This arm of our pruning shears carries a separate blade and the lower grip. Positions are from the pivot axis, x toward the jaws, z forward.

- Blade: 3 mm thick, its front at z = 1.5; 3.2 mm rivets at (13.7, 6.9) and (-10.2, -5) pass on 30 N m.
- Bolt: 8.46 mm shoulder; 12 mm head bearing at z = 6.
- Hook arm: crosses behind, up to z = 0.7.
- Spring: 10 outside, 8 inside, along y at x = -25.5, ending at y = -12.
- Closing stop: lug 8.2 wide at (-39.3, 0), meeting the hook arm's lug 1.2° past the latched position, so each face stands 0.41 short of y = 0 when latched.
- Latch: 3 mm stud at (-39.8, -4.5), 7 mm spring washer at z = -3; latch underside at z = 3.25, with a ridge 0.25 high that should click in when parked at 97.7°.
- Scales: 88 long, 10.4 to 12.7 wide, from (-49, -14.7), splayed 1°, 4 mm apart; 3.5 mm rivets 16, 45, 74 behind their front.

The hand gives 300 N at x = -100. Outdoor use; 50,000 yearly.

The load runs from a flat tang through a bow into a head that lies wholly in front of the blade. That offset suits a drop forging in C45, toughened to 45 HRC and chrome plated, with the pivot bore honed and left bare.

The head is 5.5 mm thick, and 4.5 mm under the bolt's spot face. A nose runs out to about x = 30 and backs the blade against side load, thinning toward its end. The blade's seat would cut a sharp notch into the neck, the most stressed place, so it runs out with a 3 mm radius.

Both rivet holes are drilled 3.2 mm and counterbored 3.8 mm, 2 mm deep, so that the upset tails end flush.

The bow is 14 mm thick to hold the spring's seat and peg. The lug is milled to z = 3 in front and -3 behind, bored 3.1 mm for the stud, and crossed by a vee 0.45 mm deep for the latch's ridge.

CAD program (build123d, mm):

```python
"""Blade arm."""

from math import cos, radians, sin, tan
from build123d import *

BLADE_SIDE, HOOK_SIDE = -1, 1  # the side of y on which each arm has its handle
GRIP_X, GRIP_Y, GRIP_SPLAY = -49, 14.7, 1
GRIP_L = 88
GRIP_W = 10.4
GRIP_TAPER = 0.8
GRIP_END_R = 6
TANG_T, SCALE_T = 4, 5
RIVET_FIRST = 16
RIVET_PITCH = 29
RIVETS = [(-RIVET_FIRST - k * RIVET_PITCH, 0) for k in range(3)]
TANG_HOLE_D = 3.6
DRAFT, FORGE_STOCK, STEP_LEAN = 6, 1, 1.5
ARM_Z, ARM_EDGE_R, BLEND_R = TANG_T / 2 + SCALE_T, 3, 1.2
RUN_OUT_R = 4.2  # where a milled edge runs out into the forging
BOLSTER_IN, BOLSTER_OUT = (8.5, 18), (8, 28)  # straight length ahead of the scales, radius into the bow
BOW_IN = [(-14.3, 9.8, 6), (-25, 16.3, 8)]
BOW_OUT = [(-21.4, 27.2, 17)]
NOSE = [(-4.3, -10.2, 15), (4.8, -8.6, 6), (14.3, 3.7, 16), (30.6, 6, 3.5), (30.6, 13.4, 3.5), (20, 13.2, 25),
        (7, 9.7, 35), (-14.3, 10, 7.5)]  # the blade arm's head, whose nose backs the blade
BOSS = [(-4, 10.2, 15), (9.5, 9, 8), (10.5, -10, 9), (-14.3, -10, 11)]  # the hook arm's head
CLEAR_Z, ACROSS = 10, 90  # cuts reach past the arm
NOSE_TOP = [(32, CLEAR_Z), (16, CLEAR_Z), (16, ARM_Z + 0.1), (22, ARM_Z - 0.1, 40), (32, 4.5)]  # (x, z): it falls toward its tip
LAND_Z = 0.7  # a bow drops to this height for the other arm to cross
RAMP_R = 6  # the ramp runs out into the land with this radius
RAMP = [(-12, CLEAR_Z), (-12, ARM_Z + 0.3), (-4, ARM_Z - 0.3, 5), (0, LAND_Z, RAMP_R), (ACROSS, LAND_Z), (ACROSS, CLEAR_Z)]
RAMP_FOOT = {HOOK_SIDE: Location((-14.4, 8), -15),  # place and angle
             BLADE_SIDE: Location((-7, -9.6), 75)}  # close behind the blade's tail
RAMP_REACH = {HOOK_SIDE: 30, BLADE_SIDE: 13}  # along the foot to the far side of the head
NECK_R = 3  # the blade's seat runs out into the arm's neck with this radius
SHOULDER_OFFSET, SHOULDER_ANGLE = 6.6, 40  # the straight at which the hook arm's sliding face ends
HOOK_BACK = [(0, -7.3), (31.5, -15.8, 47), (51.5, -9.3, 26), (66.5, 6.8, 1.6), (63, 10.8, 1.6)]
HOLLOW, HOLLOW_STOCK = [(50, -3, 25), (30, -6.8, 35)], 1.6  # holds the stem
HOOK = HOOK_BACK + [(x, y + HOLLOW_STOCK, r) for x, y, r in HOLLOW] + [(0, 5.3)]
HOOK_ROOT_Z, HOOK_SLOPE, HOOK_EDGE_R = 6.3, 1.8, 1
LUG_X, LUG_W, LUG_ROOT = -39.3, 8.2, 15  # the two lugs meet as the closing stop
LUG_Z, LUG_EDGE_R, LUG_CORNER_R = 4, 1, 1.5
LUG_FACE, LUG_FACE_Y = {BLADE_SIDE: 3, HOOK_SIDE: 2.7}, 9  # milled fronts under the latch, and where they end
SQUEEZE = 1.2
BLADE_T = 3
SEAT_Z = BLADE_T / 2
PINS, PIN_TAIL_D = [(13.7, 6.9), (-10.2, -5)], 3.8  # rivets, upset into recesses in the arm's face
PIN_D = 3.2
PIN_TAIL_T = 2
SPOT_D, SPOT_Z = {BLADE_SIDE: 13, HOOK_SIDE: 16.5}, 6  # spot faces
BORE_D = 8.5
SPRING_X = -25.5
SPRING_L = 24
SEAT = [(0, -5), (2.4, -4.8, 1.5), (3.6, -0.1), (4.9, 0.05, 0.4), (5.6, 6), (0, 6)]  # (radius, depth)
LATCH_AT = (-39.8, -4.5)
RIDGE_W = 1.5
RIDGE_FLANK = 30
NOTCH_DEPTH = 0.45  # the vee across the lug into which the ridge drops when parked
WAVE_SEAT_Z = FORGE_STOCK - LUG_Z  # milled back of the blade arm's lug
LATCH_PARKED = 97.7
STUD_HOLE_D = 3.1


def polar(radius, angle, centre=(0, 0)):
    return centre[0] + radius * cos(radians(angle)), centre[1] + radius * sin(radians(angle))


def rounded(corners):
    """The face inside an outline."""
    with BuildSketch(mode=Mode.PRIVATE) as shape:
        with BuildLine():
            Polyline([c[:2] for c in corners], close=True)
        make_face()
        for x, y, radius in (c for c in corners if len(c) == 3):
            fillet(shape.vertices().sort_by_distance((x, y, 0))[0], radius)
    return shape.face()


def grip_place(side):
    """The middle of a grip's front end; the grip runs along -x."""
    return Location((GRIP_X, side * GRIP_Y), -side * GRIP_SPLAY)


def grip_point(side, x, y):
    return tuple((grip_place(side) * Pos(x, y)).position)[:2]


def grip_half_width(x):
    return GRIP_W / 2 - x * tan(radians(GRIP_TAPER))


def shoulder_place(side):
    """The shoulder of an arm's inner face; the face lies toward +x."""
    return Rot(Z=SHOULDER_ANGLE - 90) * Pos(X=-SHOULDER_OFFSET) if side == HOOK_SIDE else RAMP_FOOT[side]


def stop_place(side):
    """The middle of a lug's stop face, which lies along x and points at the pivot."""
    return Rot(Z=-side * SQUEEZE / 2) * Pos(LUG_X, 0)


def impression(corners, height, edge_radius, slope=0, taper=DRAFT):
    """What one die forms over an outline: drafted walls, round edges and a top that may fall toward +x."""
    with BuildPart(mode=Mode.PRIVATE) as form:
        with BuildSketch():
            add(rounded(corners))
        extrude(amount=height + 1)
        draft(form.faces().filter_by(Plane.XY, reverse=True), Plane.XY, taper)
        split(bisect_by=Plane.XY.offset(height).rotated((0, slope, 0)), keep=Keep.BOTTOM)
        fillet(form.faces().sort_by(Axis.Z)[-1].edges(), edge_radius)
    return form.part


def scale_outline(front=0, stock=0):
    near, far = grip_half_width(front) + stock, grip_half_width(-GRIP_L) + stock
    return [(front, near), (-GRIP_L - stock, far, GRIP_END_R), (-GRIP_L - stock, -far, GRIP_END_R), (front, -near)]


def tang_edge():
    """The milled edge of a tang: the scales' outline, running out on both sides of the bolster."""
    upper, *end, lower = scale_outline(RUN_OUT_R)
    return [(RUN_OUT_R, GRIP_W), (*upper, RUN_OUT_R), *end, (*lower, RUN_OUT_R), (RUN_OUT_R, -GRIP_W)]


def arm_outline(side):
    """Round the bow's inside, the tang, the bow's outside and the head. The bolster is as wide as the scales at their seats."""
    proud = TANG_T / 2 * tan(radians(DRAFT))
    end = (-GRIP_L - proud, GRIP_END_R + proud)
    tang = [(*grip_point(side, x, edge * side * (grip_half_width(x) + proud)), radius)
            for edge, (x, radius) in ((-1, BOLSTER_IN), (-1, end), (1, end), (1, BOLSTER_OUT))]
    inner, outer = ([(x, side * y, r) for x, y, r in bow] for bow in (BOW_IN, BOW_OUT))
    return inner + tang + outer + (BOSS if side == HOOK_SIDE else NOSE)


def spring_seat(side):
    """The half of a spring's seat and peg that one die forms."""
    with BuildPart(mode=Mode.PRIVATE) as seat:
        with BuildSketch():
            add(rounded([(SPRING_X + x, side * (SPRING_L / 2 + y), *r) for x, y, *r in SEAT]))
        revolve(axis=Axis((SPRING_X, 0, 0), (0, -1, 0)), revolution_arc=180)
    return seat.part


def arm_forging(side):
    """An arm as it leaves the dies: the blade arm's head lies above the parting, the hook arm's below."""
    lug = [(LUG_X + x * LUG_W / 2, side * y, LUG_CORNER_R)
           for x, y in ((-1, -FORGE_STOCK), (1, -FORGE_STOCK), (1, LUG_ROOT), (-1, LUG_ROOT))]
    branches = [impression(lug, LUG_Z, LUG_EDGE_R), spring_seat(side)]
    if side == HOOK_SIDE:
        branches.append(impression(HOOK, HOOK_ROOT_Z, HOOK_EDGE_R, HOOK_SLOPE))
    upper, *end, lower = scale_outline(stock=FORGE_STOCK)
    step, floor = GRIP_X - FORGE_STOCK, TANG_T / 2 + FORGE_STOCK
    with BuildPart() as arm:
        add(impression(arm_outline(side), ARM_Z, ARM_EDGE_R))
        for branch in branches:
            add(branch)
            fillet(arm.edges(Select.NEW).filter_by(Plane.XY, reverse=True), BLEND_R)
        add(grip_place(side) * impression([(*upper, ARM_EDGE_R), *end, (*lower, ARM_EDGE_R)], LUG_Z, LUG_EDGE_R))  # stock on the tang's edge
        with BuildSketch(Plane.XZ):  # tang
            add(rounded([(step, CLEAR_Z), (step - STEP_LEAN, floor, ARM_EDGE_R), (step - GRIP_L, floor), (step - GRIP_L, CLEAR_Z)]))
        extrude(amount=ACROSS, both=True, mode=Mode.SUBTRACT)
        mirror(about=Plane.XY)
        if side == BLADE_SIDE:
            with BuildSketch(Plane.XZ):  # top of the nose
                add(rounded(NOSE_TOP))
            extrude(amount=ACROSS, both=True, mode=Mode.SUBTRACT)
        with BuildSketch(RAMP_FOOT[side] * Plane.XZ.offset(-RAMP_REACH[side]).location):  # room for the other arm
            add(rounded([(x, side * z, *r) for x, z, *r in RAMP]))
        extrude(amount=ACROSS, mode=Mode.SUBTRACT)
    return arm.part


def machined_arm(side):
    """The cuts that both arms share."""
    with BuildPart() as arm:
        add(arm_forging(side))
        for face in (Rot(X=0), Rot(X=180)):  # seats of the scales
            with Locations(grip_place(side) * face * Pos(Z=TANG_T / 2)):
                Box(2 * GRIP_L, 2 * GRIP_W, ARM_Z, align=(Align.MAX, Align.CENTER, Align.MIN), mode=Mode.SUBTRACT)
        with BuildSketch(grip_place(side)):  # edge of the tang
            add(rounded(tang_edge() + [(-2 * GRIP_L, -GRIP_W), (-2 * GRIP_L, GRIP_W)]))
        extrude(amount=CLEAR_Z, both=True, mode=Mode.SUBTRACT)
        with Locations(grip_place(side)), Locations(RIVETS):
            Hole(TANG_HOLE_D / 2)
        with Locations(stop_place(side) * Pos(Y=-side * FORGE_STOCK)):
            Box(LUG_W + 2, 2 * FORGE_STOCK, 2 * ARM_Z, mode=Mode.SUBTRACT)
        with BuildSketch(Plane.XY.offset(LUG_FACE[side])), Locations((LUG_X, 0)):  # front of the lug
            Rectangle(LUG_W + 3 * BLEND_R, 2 * LUG_FACE_Y)
        extrude(amount=ARM_Z, mode=Mode.SUBTRACT)
        with Locations((0, 0, -side * (SPOT_Z + 1))):  # spot face for the bolt's head or the washer
            Cylinder(SPOT_D[side] / 2, 2, mode=Mode.SUBTRACT)
    return arm.part


with BuildPart() as arm:
    add(machined_arm(BLADE_SIDE))
    with BuildSketch(shoulder_place(BLADE_SIDE) * Plane.XZ.offset(-RAMP_REACH[BLADE_SIDE]).location):  # seat of the blade
        add(rounded([(-NECK_R, -CLEAR_Z), (-NECK_R, SEAT_Z, NECK_R), (ACROSS, SEAT_Z), (ACROSS, -CLEAR_Z)]))
    extrude(amount=ACROSS, mode=Mode.SUBTRACT)
    Hole(BORE_D / 2)
    with Locations(Pos(Z=ARM_Z)), Locations(PINS):
        CounterBoreHole(PIN_D / 2, PIN_TAIL_D / 2, PIN_TAIL_T)
    with BuildSketch(Plane.XY.offset(WAVE_SEAT_Z)), Locations((LUG_X, 0)):  # back of the lug
        Rectangle(LUG_W + 3 * BLEND_R, 2 * LUG_FACE_Y)
    extrude(amount=-ARM_Z, mode=Mode.SUBTRACT)
    with Locations(LATCH_AT):
        Hole(STUD_HOLE_D / 2)
    with BuildSketch(Location((*LATCH_AT, LUG_FACE[BLADE_SIDE] - NOTCH_DEPTH), LATCH_PARKED) * Plane.XZ.location):  # detent
        add(rounded([(0, 0), polar(RIDGE_W, RIDGE_FLANK), polar(RIDGE_W, 180 - RIDGE_FLANK)]))
    extrude(amount=LUG_W * 2 / 3, both=True, mode=Mode.SUBTRACT)

result = arm.part
```
